Inside a palletizing robot's spring balancer, the innermost of three compression springs tends to bow sideways and needs something to keep it straight. It is wound from 14 mm bar, 86 mm inside and 970 mm long when free. In use it is between 790 and 547 mm long. One end sits on a moving plate, which is the datum; a 71.7 mm spigot stands up 35 mm from it inside the spring, and a 45 mm rod runs on through the middle to the far end. The part travels with the plate and must never touch the fixed seat at the spring's other end. The spring is shot-peened, and scratches would shorten its life. Each robot has one, so 400 are needed a year.

The spring's free length is 9.7 times its mean diameter of 100 mm, so it would buckle if it stood free. A plain tube inside it is enough to prevent that.

The tube is 82 mm outside, which leaves 2 mm all round to the spring. Its 5 mm wall gives a 72 mm bore: it slips over the plate's spigot with 0.3 mm of play and is glued there, and it stays well clear of the rod.

The shortest spring sets the length. At 547 mm, a 500 mm tube still ends 47 mm before the fixed seat. With the spring at its longest, 790 mm, it supports nearly two thirds of it.

Phenolic laminate is softer than the spring, so the coils can rub along it without damage to their peened surface. It comes as tube, and the part only has to be sawn to length.

The model, in build123d:

```python
"""Spring guide."""

from dataclasses import dataclass
from build123d import *

SPRING_GUIDE = (82, 5, 500)


def half_section(points):
    """A sketch to revolve about Z, from (diameter, z)."""
    return Face(Wire.make_polygon([(d / 2, 0, z) for d, z in points]))


def machine(features):
    """Cuts the features out of the part that is being built."""
    cutters = [feature.cutter().moved(feature.on.location * Pos(x, y)) for feature in features for x, y in feature.at]
    if cutters:
        add(cutters, mode=Mode.SUBTRACT)


@dataclass
class Turned:
    """A round piece from z = start: outside and inside are steps (diameter, length), with two diameters for a cone; lead chamfers the corners that stand out."""
    start: float
    outside: list
    inside: list = ()
    lead: float = 0.5

    def contour(self, inner=False):
        """The points (diameter, z) along the outside or the inside."""
        steps, way, z, points = (self.inside, -1, self.start, []) if inner else (self.outside, 1, self.start, [])
        ends = [d if isinstance(d, tuple) else (d, d) for d, _ in steps]
        for k, ((d0, d1), (_, length)) in enumerate(zip(ends, steps)):
            low, high = (self.lead * (d0 == d1 > 0) * (not 0 <= n < len(steps) or way * (d0 - ends[n][n < k]) > 3 * self.lead) for n in (k - 1, k + 1))
            points += [(d0 - 2 * way * low, z), (d0, z + low), (d1, z + length - high), (d1 - 2 * way * high, z + length)]
            z += length
        return list(dict.fromkeys(points))

    @property
    def end(self):
        return self.start + sum(length for _, length in self.outside)

    def sketch(self):
        return half_section(self.contour() + (self.contour(True) or [(0, self.start), (0, self.end)])[::-1])


def turned(shape, features=()):
    with BuildPart() as piece:
        revolve(shape.sketch(), Axis.Z)
        machine(features)
    return piece.part


def round_tube(d, wall, length):
    return turned(Turned(0, [(d, length)], [(d - 2 * wall, length)], 0))


result = round_tube(*SPRING_GUIDE)
```
